- Foot of a plug-in relay: carries all other parts and plugs into an octal socket.
- Datum: plug axis and the ledge under the cover's rim; x up, y across, z to the front. Sizes in mm.
- Socket: eight pins on a 17.45 circle, 45° apart, the first 22.5° from the key. Post 7.75 across, 9.2 over a 2.2 wide key at the back, 14 to 15 long.
- Pins: shank 2.36; collar 3.3 across and 0.7 thick, bearing from below.
- Contact block: rests at x 7.2; four hexagonal pegs, 2.0 over corners and 3 long, at y ±13, z 4 and 10.5.
- Magnet yoke: two tongues 7.4 x 1.9, 8.4 over their barbs, reaching 6 below x 7.2; centres y ±8.3, back faces z -14.5.
- Cover: 34.5 square, wall 1.2; a window in each y side, centred at x 5, 3.1 high and 9.4 wide at the inner face and flared outward.
- 100 N pull through the cover; 250 V between pins; 55 °C.
- 500,000 a year.

Everything hangs on this part, and it insulates the pins, so it is moulded in PBT-GF30 V0, which stays stiff when warm. The mould opens along the plug axis.

- **Catches.** Two, each 8.8 mm wide, enter the cover's windows by about 0.5 mm. At 100 N that is about 11 MPa if they bed fully; the flared windows bear along an edge first, so the pull must be tested. Notches in the flange let the mould form their undersides without slides.
- **Underside.** A ring 0.8 mm high stands on the socket and clears the 0.7 mm collars. Ribs of the same height between the pins lengthen the surface path.
- **Post.** It is cored, which leaves a wall of about 1.5 mm instead of a thick lump that would sink. Half a degree of draft starts from full size at the root.
- **Yoke sockets.** They are 8.0 mm wide, so the barbs bite 0.2 mm on each side. Crush ribs press each tongue against the back wall, which sets its position.
- **Peg holes.** They are round, 1.8 mm across, and crush the pegs' corners.

The part in CadQuery (millimetres):

```python
"""Base."""

import cadquery as cq
from math import cos, radians, sin, sqrt, tan

DRAFT, ROUND_DRAFT = 0.5, 0.7
PRESS, TOOTH = 0.04, 0.2  # plain seats are this tight, and barbs on the edges of tongues bite this deep
RIB_BITE, FLARE = 0.14, 0.6  # a tongue flattens the ribs of its slot by this much; length of the slot's lead-in
SIDES = (1, -1)  # pins 1 to 4 lie on +y, 5 to 8 on -y
PIN_D = 2.36
PIN_CIRCLE = 17.45
POST_D, POST_L = 7.75, 14.5
KEY_W, OVER_KEY = 2.2, 9.2  # between pins 1 and 8
PIN_HOLE = PIN_D + 0.04
RING_D, RING_H = 29, 0.8
SIDE = 34.5
WALL = 1.2
INNER = SIDE / 2 - WALL
WINDOW_X = 5
WINDOW_L = 2.9
FLANGE, RIM_H, SEAT_X = 2.4, 2, 7.2
RIM = SIDE - 2 * WALL - 0.3
CATCH_X, CATCH_W, BARB = WINDOW_X - WINDOW_L / 2 + 0.1, 8.8, 0.65
NOTCH_Y = RIM / 2 - 0.4
PEG_D = 1.8
PEGS = [(side * 13, z) for side in SIDES for z in (4, 10.5)]
YOKE_T = 1.9
YOKE_Z = -14.5
TONGUE_Y, TONGUE_W, TONGUE_L, YOKE_TOOTH = 8.3, 7.4, 6, 0.5
SOCKET_W = TONGUE_W + 2 * (YOKE_TOOTH - TOOTH)
PINS = {n: (PIN_CIRCLE / 2 * sin(radians(45 * n - 22.5)), -PIN_CIRCLE / 2 * cos(radians(45 * n - 22.5)))
        for n in range(1, 9)}


def across(x):
    """A workplane square to the axis of the post, at x."""
    return cq.Workplane("YZ", origin=(x, 0, 0))


def tongue_slots(x, places, width, thickness, depth):
    """Slots for stamped tongues, flared at x. Two ribs crush and hold each tongue on its back wall, at its place."""
    slots = (across(x).pushPoints([(y, z + (thickness + 0.1) / 2) for y, z in places])
             .rect(width, thickness + 0.1).extrude(-depth))
    ribs = (across(x).pushPoints([(y + side * (width / 2 - 0.6), z + thickness + 0.1)
                                  for y, z in places for side in SIDES])
            .polygon(4, 2 * (RIB_BITE + 0.1)).extrude(-depth))
    spread = 2 * FLARE * tan(radians(30))
    flares = (across(x).pushPoints([(y, z + (thickness - RIB_BITE) / 2) for y, z in places])
              .rect(width + spread, thickness - RIB_BITE + spread).extrude(-FLARE, taper=30))
    return slots.cut(ribs).union(flares)


def notches():
    """The gaps in the flange through which the undersides of the catches are moulded."""
    length = CATCH_X + FLANGE
    spread = 2 * length * tan(radians(2 * DRAFT))
    return (across(-FLANGE).pushPoints([(side * (NOTCH_Y + 1.5), 0) for side in SIDES])
            .rect(3 + spread, CATCH_W + spread).extrude(length, taper=2 * DRAFT))


def add_ribs(body, x, length, height):
    """Four crossing ribs, 45 degrees apart."""
    for angle in range(0, 180, 45):
        rib = across(x).rect(length, 0.9).extrude(height)
        body = body.union(rib.rotate((0, 0, 0), (1, 0, 0), angle))
    return body


def post_outline(x, inset):
    """Outline of the keyed post at x, drawn in by inset."""
    r, w, low = POST_D / 2 - inset, KEY_W / 2 - inset, POST_D / 2 - OVER_KEY + inset
    z = -sqrt(r**2 - w**2)
    return (across(x).moveTo(-w, z).lineTo(-w, low).lineTo(w, low).lineTo(w, z)
            .threePointArc((0, r), (-w, z)).close().val())


base = across(0).rect(SIDE, SIDE).extrude(-FLANGE).edges("|X").fillet(0.8)

# Seating ring, with ribs that lengthen the creepage between the pins
ring = across(-FLANGE).circle(RING_D / 2).circle(RING_D / 2 - 1.4).extrude(-RING_H)
base = base.union(add_ribs(ring, -FLANGE, RING_D - 1, -RING_H))

# Keyed post: full size at its root, with the least draft
post_h = RING_H + POST_L
post = cq.Solid.makeLoft([post_outline(-FLANGE, 0),
                          post_outline(-FLANGE - post_h, post_h * tan(radians(DRAFT)))], True)
base = base.union(cq.Workplane(obj=post)).faces("<X").edges().chamfer(0.4)

# Rim, hub and ribs inside
rim = across(0).rect(RIM, RIM).rect(RIM - 2.8, RIM - 2.8).extrude(RIM_H).edges("|X").fillet(0.8)
hub = add_ribs(across(0).circle(3.5).extrude(1.2), 0, 24, 1.2)
base = base.union(rim).union(hub)

# Latch walls, corner piers, bosses for the block and sockets for the yoke
for size, places in (((1.8, 13), [(side * (RIM / 2 - 0.9), 0) for side in SIDES]),
                     ((2.5, 6.4), [(side * (RIM / 2 - 1.25), RIM / 2 - 3.2) for side in SIDES]),
                     ((SOCKET_W + 3, 5.2), [(side * TONGUE_Y, 2.6 - RIM / 2) for side in SIDES])):
    outline = cq.Sketch().push(places).rect(*size).reset().vertices().fillet(0.8).reset()
    base = base.union(across(0).placeSketch(outline).extrude(SEAT_X, taper=DRAFT))
base = base.union(across(0).pushPoints(PEGS).circle(PEG_D + 0.1).extrude(SEAT_X, taper=DRAFT))
base = base.cut(across(SEAT_X).pushPoints(PEGS).circle(PEG_D / 2).extrude(0.5 - SEAT_X))
base = base.cut(tongue_slots(SEAT_X, [(side * TONGUE_Y, YOKE_Z) for side in SIDES],
                             SOCKET_W, YOKE_T, TONGUE_L + 0.5))

# Pads on the piers and sockets hold the cover without play, as it guides the flag that shows the armature's position
pads = [(side * y, z * (INNER + PRESS - 0.5)) for side in SIDES for y, z in ((14.5, 1), (TONGUE_Y, -1))]
base = base.union(across(0).pushPoints(pads).rect(1, 1).extrude(SEAT_X - 0.6, taper=DRAFT))

# Catches for the cover, ramped toward the top
catch = (cq.Workplane("XY")
         .polyline([(CATCH_X, NOTCH_Y), (CATCH_X + 2.8, NOTCH_Y), (CATCH_X + 2.8, RIM / 2 - 0.1),
                    (CATCH_X + 0.6, RIM / 2 + BARB), (CATCH_X, RIM / 2 + BARB)])
         .close().extrude(CATCH_W / 2, both=True))
base = base.union(catch).union(catch.mirror("XZ")).cut(notches())

# Core of the post, and holes for the pins
base = base.cut(across(1.2).circle(2.4).extrude(-FLANGE - POST_L - 0.4, taper=ROUND_DRAFT))
base = base.cut(across(0).pushPoints(list(PINS.values())).circle(PIN_HOLE / 2).extrude(-FLANGE))

result = base
```
